A control console stands on two upright posts in front of a robot's deck, and each post needs a piece to join it to the deck's vertical steel mounting plate. Taking the middle of the joint on that plate as datum, the middle of the post's lower end lies 72.5 mm out and 72.5 mm up. The post is a steel tube 55 mm wide and 35 mm deep, cut at 50.7° to level, rising toward the deck, so its mouth measures 55 × 55.3 mm. Cables pass from a 24 mm hole in the plate up into the post. Someone pulling on the console puts 100 N on each post, 760 mm above the datum. 600 a year.

Equal distances out and up call for a straight piece at 45°. It must be hollow for the cables and must match the post's mouth, so I take square steel tube, 55 × 55 × 2 mm, that can be welded at both ends.

Two saw cuts make it. The lower end is mitred at 45° to lie flat on the plate. The upper end is mitred at 5.7°, which opens the tube to 55/cos 5.7° = 55.3 mm, the length of the post's mouth. The walls therefore meet all round and the weld can be dressed flush. The length along the middle is 72.5/cos 45° = 102.5 mm.

The pull gives 100 N × 0.76 m = 76 N m. The section modulus is about 7,200 mm³, so the stress is 11 MPa. The piece is symmetrical from left to right and serves both posts.

CAD program (OpenSCAD, mm):

```openscad
// Console foot, drawn upright: z runs along the middle of the tube from the datum on the plate, and +y is its upper side. In place it leans out from the deck at 45 degrees.

$fn = 96;

THICK = 4;
CORNER_Y = 313;
DECK_R = 54;
DECK_Y = CORNER_Y + DECK_R;
STAND_W = 55;
STAND_DEPTH = 35;
STAND_WALL = 2;
STAND_R = 2.5;
STAND_BACK = -426;
STAND_Y = STAND_BACK - STAND_DEPTH / 2;
FOOT_Y = -DECK_Y - THICK;
FOOT_SLOPE = 45;
FOOT_RISE = STAND_W / cos(FOOT_SLOPE);
KNEE_MITRE = atan2(FOOT_RISE - STAND_DEPTH, STAND_DEPTH);
FOOT_L = (FOOT_Y - STAND_Y) / cos(FOOT_SLOPE);
depth = STAND_W;
length = FOOT_L;
start = FOOT_SLOPE;
end = KNEE_MITRE - FOOT_SLOPE;

low = depth * tan(start);
high = depth * tan(end);

module rounded_rectangle(width, height, r) {
    offset(r = r)
        square([width - 2 * r, height - 2 * r], center = true);
}

module tube() {
    intersection() {
        translate([0, 0, -100])
            linear_extrude(height = length + 200)
                difference() {
                    rounded_rectangle(STAND_W, depth, STAND_R);
                    rounded_rectangle(STAND_W - 2 * STAND_WALL, depth - 2 * STAND_WALL, STAND_R - STAND_WALL);
                }
        rotate([90, 0, 90])
            linear_extrude(height = 2 * STAND_W, center = true)
                polygon([[-depth, -low], [depth, low], [depth, length + high], [-depth, length - high]]);
    }
}

tube();
```
